Housing of a toy's gearbox, with the tower that its turning arm stands in. A child sets it on a pad and twists it fast.

Datum: axis; height 0 on the pad's ring groove (radius 29 to 31.4).
- Four hooks at 0, 90, 180 and 270°, undersides at 1.55, open to radius 33.4; entry pockets 5.3 wide, 15° before them. Two beads reach in to radius 32.6.
- Gearbox floor: 58.2 across, top at 6.9, with notches 1.6 wide at -110 and -70°. Tapping screws 2.2 × 9.5 rise 8 mm above it at radius 25, ±90°, each within a collar 4.9 wide inside and 1.2 high.
- Gear plate: 57.8 across, top at 15.7, with notches 1.9 wide at -110 and -70°, and 5.25 mm holes over the two screws for their bosses; hold it down at radius 25, at 30, 150, 210 and 330°.
- Steady two 1.5 mm axles: radius 14.07, 0°, top 18.3; radius 9.95, 45°, top 19.8. The gear plate steadies another, radius 9.95, -45°, top 18.3; only keep it from rising.
- Output wheel: 15.7 across, top at 18.1.
- The arm's 10.1 mm stem needs a low-friction bearing at 65 to 68; side load 17 N.
- 50,000 a year.

I mould drum and tower in one piece of ABS, so that the arm's bearing is true to the gears without a joint. One core forms the inside from below, up to the bearing.

The drum is 62 mm across and 21 high, with 1.5 mm walls. The tower narrows from 22 mm at its foot to 13.6 at the top, which suits both draft and bending: 17 N at the top gives under 2 MPa at the foot. Only the last 3 mm are bored to 10.35; below that the stem runs clear, so it rubs on a short ring.

Inside, bosses take the screws and the two axle tops. Four ribs in the tower's foot end at 18.5 and keep the output wheel down, and four more press on the gear plate. Two pointed ribs clock floor and plate before any axle meets its hole.

Four lugs, 1.4 mm thick, reach to radius 32.9. They pass under the hooks with 0.15 mm to spare, and a ramp on each leading edge guides them in.

The model, in CadQuery:

```python
"""Drum."""

import math
import cadquery as cq

DRAFT = 1
LEAD = 0.4  # lead-in chamfer
SCREW_D = 2.2
PILOT_D = 1.75
BOSS_D = 4.8
MARK_D, MARK_PIP_D, MARK_DEPTH = 3, 1.4, 0.25  # the round gate pad in the drum's top, and its pip
LUG_R = 32.9
LUG_W = 4.6
LUG_H = 1.4
LUG_RAMP = 1  # a ramp on each lug's leading edge takes it under its hook
MODULE = 0.5
PINION_TEETH = 10
WHEEL_TEETH = 30
CENTRES = MODULE * (PINION_TEETH + WHEEL_TEETH) / 2 - 0.05  # under load the gears part by the play of their bores
AXLES = [(r * math.cos(math.radians(a)), r * math.sin(math.radians(a))) for r, a in ((CENTRES, -45), (CENTRES * math.sqrt(2), 0), (CENTRES, 45))]
AXLE_L = 13.8
AXLE_SEAT = 1.6
AXLE_BOSS_D = 3.5
THRUST_H = 0.3
GEAR_H = 6.4
GEAR_STEP = 2.3
END_FLOAT = 0.3
DRUM_R, DRUM_H, DRUM_WALL, DRUM_EDGE_R = 31, 21, 1.5, 2
CEILING = DRUM_H - DRUM_WALL
TOWER = [(11, DRUM_H), (10.7, 25), (7.2, 54), (6.8, 68)]  # radius and height
TOWER_BORE, TOWER_LAND = 10.35, 3
MARK_Y = -20
FLOOR_Z = 5.4
PLATE_T = 1.5
BRIDGE_Z = 14.2
GUIDE_ANGLES, GUIDE_R, GUIDE_W, GUIDE_Z = (-110, -70), 27.8, 1.2, 2  # two ribs in the drum's wall clock both plates by their notches
GEAR_ZS = [FLOOR_Z + PLATE_T + THRUST_H + k * GEAR_STEP for k in range(3)]
AXLE_ZS = (4.5, 4.5, 6)
DRUM_SCREW_Y = 25
PILLAR_R = 25
PILLAR_ANGLES = (30, 150, 210, 330)


def round_post(d0, d1, z0, z1, place=(0, 0)):
    """A round boss or hole, d0 across at z0 and d1 at z1."""
    base, way = cq.Vector(place[0], place[1], z0), cq.Vector(0, 0, math.copysign(1, z1 - z0))
    height = abs(z1 - z0)
    if d0 == d1:
        return cq.Solid.makeCylinder(d0 / 2, height, base, way)
    return cq.Solid.makeCone(d0 / 2, d1 / 2, height, base, way)


def rib(sections, outer_r, angle):
    """A radial rib out to outer_r, through sections of inner radius, half thickness and height."""
    wires = [
        cq.Wire.makePolygon([cq.Vector(x, y, z) for x, y in ((r, -t), (outer_r, -t), (outer_r, t), (r, t))], close=True)
        for r, t, z in sections
    ]
    return cq.Solid.makeLoft(wires, True).rotate(cq.Vector(0, 0, 0), cq.Vector(0, 0, 1), angle)


def drum_body(inset):
    """The drum and tower, that far inside their outer face."""
    top_r = DRUM_R - DRUM_H * math.tan(math.radians(1.4))
    points = [(0, 0), (DRUM_R - inset, 0), (top_r - inset, DRUM_H - inset), (TOWER[0][0] - inset, DRUM_H - inset)]
    points += [(r - inset, z) for r, z in TOWER[1:]] + [(0, TOWER[-1][1])]
    body = cq.Workplane("XZ").polyline(points).close().revolve(360, (0, 0, 0), (0, 1, 0))
    return body.edges(cq.selectors.RadiusNthSelector(-2)).fillet(DRUM_EDGE_R - inset)


top, land = TOWER[-1][1], TOWER[-1][1] - TOWER_LAND
gear_top = GEAR_ZS[2] + GEAR_H + END_FLOAT
screws = [(0, -DRUM_SCREW_Y), (0, DRUM_SCREW_Y)]

# Ribs in the tower's foot keep the output wheel down; one of them caps the first axle, and one carries the third's seat
fittings = cq.Workplane("XY")
for angle in range(45, 360, 90):
    fittings = fittings.union(rib([(6.1, 0.5, gear_top), (5.75, 0.85, 54)], 12, angle))
fittings = fittings.union(round_post(AXLE_BOSS_D, AXLE_BOSS_D + 0.6, gear_top, 45, AXLES[2]))
fittings = fittings.union(round_post(AXLE_BOSS_D, AXLE_BOSS_D + 0.2, gear_top - GEAR_STEP, DRUM_H, AXLES[1]))
for place in screws:
    fittings = fittings.union(round_post(BOSS_D - 2 * LEAD, BOSS_D, FLOOR_Z + PLATE_T, FLOOR_Z + PLATE_T + LEAD, place))
    fittings = fittings.union(round_post(BOSS_D, BOSS_D + 0.35, FLOOR_Z + PLATE_T + LEAD, DRUM_H, place))
# The guide ribs start with a point, and have clocked the plates before a boss or an axle meets its hole
guide = [(GUIDE_R + 1.4, 0.25, GUIDE_Z), (GUIDE_R, GUIDE_W / 2, FLOOR_Z - 1), (GUIDE_R - 0.2, GUIDE_W / 2 + 0.2, DRUM_H)]
for angle in GUIDE_ANGLES:
    fittings = fittings.union(rib(guide, DRUM_R, angle))
pillar = (
    cq.Workplane(cq.Plane((PILLAR_R + 2, 0, DRUM_H), (1, 0, 0), (0, 0, -1)))
    .rect(7, 1.3)
    .extrude(DRUM_H - BRIDGE_Z - PLATE_T, taper=DRAFT)
)
for angle in PILLAR_ANGLES:
    fittings = fittings.union(pillar.rotate((0, 0, 0), (0, 0, 1), angle))
fittings = fittings.intersect(drum_body(DRUM_WALL / 2))

# A lug with rounded corners, its nose turned to LUG_R
ramp = (
    cq.Workplane("YZ")
    .polyline([(LUG_W / 2 - LUG_RAMP, LUG_H), (LUG_W / 2, LUG_H), (LUG_W / 2, LUG_H - LEAD)])
    .close()
    .extrude(LUG_R)
)
nose = cq.Workplane("XY").center(LUG_R - 0.4, 0).rect(2.8, LUG_W - 2 * 0.6).extrude(LUG_H)
lug = (
    cq.Workplane("XY")
    .center(LUG_R - 1.4, 0)
    .rect(2.8, LUG_W)
    .extrude(LUG_H)
    .edges("|Z")
    .fillet(0.6)
    .union(nose)
    .intersect(cq.Workplane("XY").circle(LUG_R).extrude(LUG_H))
    .cut(ramp)
)

cavity = drum_body(DRUM_WALL).intersect(cq.Workplane("XY").circle(DRUM_R).extrude(land))
drum = (
    drum_body(0)
    .cut(cavity)
    .cut(round_post(TOWER_BORE, TOWER_BORE, land, top))
    .cut(round_post(TOWER_BORE + 0.7, TOWER_BORE, top, top - 0.35))
    .union(fittings)
)
for place, axle_z, gear_z in list(zip(AXLES, AXLE_ZS, GEAR_ZS))[1:]:
    mouth = gear_z + GEAR_H + END_FLOAT
    drum = drum.cut(round_post(AXLE_SEAT + 0.7, AXLE_SEAT, mouth, mouth + 0.3, place))
    drum = drum.cut(round_post(AXLE_SEAT, AXLE_SEAT, mouth, axle_z + AXLE_L + 0.2, place))

# A round pad with a pip, sunk in the drum's top
drum = drum.cut(round_post(MARK_D, MARK_D - 0.2, DRUM_H + 0.5, DRUM_H - MARK_DEPTH, (0, MARK_Y)))
drum = drum.union(round_post(MARK_PIP_D, MARK_PIP_D - 0.2, DRUM_H - MARK_DEPTH, DRUM_H, (0, MARK_Y)))

# The cored holes for the tapping screws
hole_z = FLOOR_Z + PLATE_T
for place in screws:
    drum = drum.cut(round_post(PILOT_D + 0.05, PILOT_D + 0.05 - 0.02 * (CEILING - hole_z), hole_z, CEILING, place))
    drum = drum.cut(round_post(SCREW_D + 0.2, PILOT_D, hole_z, hole_z + 0.5, place))

for angle in range(0, 360, 90):
    drum = drum.union(lug.rotate((0, 0, 0), (0, 0, 1), angle))

result = drum
```
